A recording camera rides on the sloping top of a quadcopter's pod, and this plate closes the pod under it. Measure u down the slope from the axis of the pod's front upper spacer, and v square to the slope, upward.

- The plate spans two side plates, 2 mm thick, drawn by screws against 28 mm spacers.
- Each side plate has two slots, 2.05 mm high and centred at v = 1.5. That height is for sheet of exactly 2 mm; the slots are cut 0.05 mm higher than each lot of sheet measures. They accept tabs at u = 3.2 to 6.2 and 30.5 to 33.5.
- The front spacer reaches u = 2.5; the side plates end at u = 37.5.
- A 2 mm foam cushion, 24 mm wide and 28 mm long, is stuck on top, centred at u = 18. The 50 g camera is strapped down on it until it meets the side plates' edges at v = 4.
- No looseness is allowed, since it would shake the picture.
- 1,000 a year.

The slots call for a flat plate 2 mm thick, and the load is only the push of a squeezed foam cushion. Phenolic laminate, routed from sheet, does that. Sheet sold as 2 mm can be 0.1 mm or more off, so each lot is measured and POD_T set to it, for this plate and for the slots.

The plate runs from u = 2.8 to 36, between the spacer and the ends of the side plates. Four tabs, 3 mm long, reach through to the side plates' outer faces and carry the cushion's push.

Between the tabs the plate is 28.08 mm wide, 0.08 more than the spacers, so the side plates clamp its edges and take out the play. Reliefs of 1.8 mm diameter at the tabs' roots let those edges seat fully.

Its top lies at v = 2.5. The camera then squeezes the cushion by 0.5 mm, which keeps the strap tight. A 12 by 16 mm window under the cushion saves half a gram.

The part in build123d (millimetres):

```python
"""Roof plate. y is u, x runs across from the middle, and z = 0 is the underside, at v = 0.5."""

from build123d import *

POD_T = 2  # set to each lot of sheet
WINDOW_R = 2
CROSS_POST_L = 28
POD_IN = CROSS_POST_L / 2
POD_OUT = POD_IN + POD_T
RELIEF_D = 1.8
POD_GRIP = 0.04  # the plate is so much wider a side than the spacers, so that their screws clamp it between the side plates
ROOF_U = (2.8, 36)
ROOF_TABS = ((3.2, 6.2), (30.5, 33.5))
ROOF_WINDOW = (12, 16)
STRAP_U = 18

start, end = ROOF_U
with BuildPart() as roof:
    with BuildSketch():
        with Locations((0, (start + end) / 2)):
            Rectangle(2 * (POD_IN + POD_GRIP), end - start)
        for low, high in ROOF_TABS:  # a tab into each side plate, with relief at its roots
            with Locations((0, (low + high) / 2)):
                Rectangle(2 * POD_OUT, high - low)
                with GridLocations(2 * (POD_IN + POD_GRIP), high - low + RELIEF_D, 2, 2):
                    Circle(RELIEF_D / 2, mode=Mode.SUBTRACT)
        with Locations((0, STRAP_U)):
            RectangleRounded(*ROOF_WINDOW, WINDOW_R, mode=Mode.SUBTRACT)
    extrude(amount=POD_T)

result = roof.part
```
